- Holds the front bearing of a servo motor in its housing, so that the rotor can't shift endways.
- The bearing is a 6204, 47 mm outside. Its outer ring's end face is 38.9 mm inside and lies flush with the housing's.
- Housing end: 64 mm across, with three M3 threads on 55.5 mm, 7.5 mm deep. Screws are M3 × 8 with button heads.
- The shaft is already in place with its rotor, 42 mm over the magnets, when this part goes on from the rotor side.
- Motor windings start 7 mm beyond the housing's face.
- Load: the rotor's inertia in bumps. A 60 N spring presses the bearing the other way, into its housing.
- 1,000 a year.

Two diameters settle the bore. It must pass the 42 mm magnets and still cover the bearing's outer ring. At 42.5 mm it does both: 0.25 mm of clearance round the rotor, and 2.25 mm of overlap on the ring.

The load is small and everything lies in one plane, so a flat ring laser-cut from DC01 sheet is enough, zinc plated against rust.

It is 2 mm thick, since DC01 sheet is stocked in 2 mm, not in 1.9 mm. That leaves 6 mm of each screw in the housing, short of the thread's end, and the button heads, 1.65 mm high, clear the windings by 3.35 mm.

The outside matches the housing at 64 mm. The three holes are 3.4 mm, with 2.5 mm of metal out to the rim.

The part in build123d (millimetres):

```python
"""Keeper plate."""

import math
from build123d import *

CLEAR = {3: 3.4, 4: 4.3, 5: 5.5, 6: 6.6}
SHIELD_HUB_D = 64
KEEPER_T, KEEPER_BORE, KEEPER_PCD, KEEPER_SCREW = 2, 42.5, 55.5, (3, 7.5, 10)  # stock sheet; it goes on over the magnets


def polar(r, angle, z=0):
    return r * math.cos(math.radians(angle)), r * math.sin(math.radians(angle)), z


def circle_of(pcd, count, first=0):
    """The (x, y) of the holes on a pitch circle."""
    return [polar(pcd / 2, first + 360 * k / count)[:2] for k in range(count)]


KEEPER_SPOTS = circle_of(KEEPER_PCD, 3, 90)


def flat_ring(od, bore, thickness, holes):
    """holes are (spots, diameter)."""
    with BuildPart() as ring:
        with BuildSketch():
            Circle(od / 2)
            Circle(bore / 2, mode=Mode.SUBTRACT)
            for spots, d in holes:
                with Locations(*spots):
                    Circle(d / 2, mode=Mode.SUBTRACT)
        extrude(amount=thickness)
    return ring.part


KEEPER = (SHIELD_HUB_D, KEEPER_BORE, KEEPER_T, [(KEEPER_SPOTS, CLEAR[KEEPER_SCREW[0]])])

result = flat_ring(*KEEPER)
```
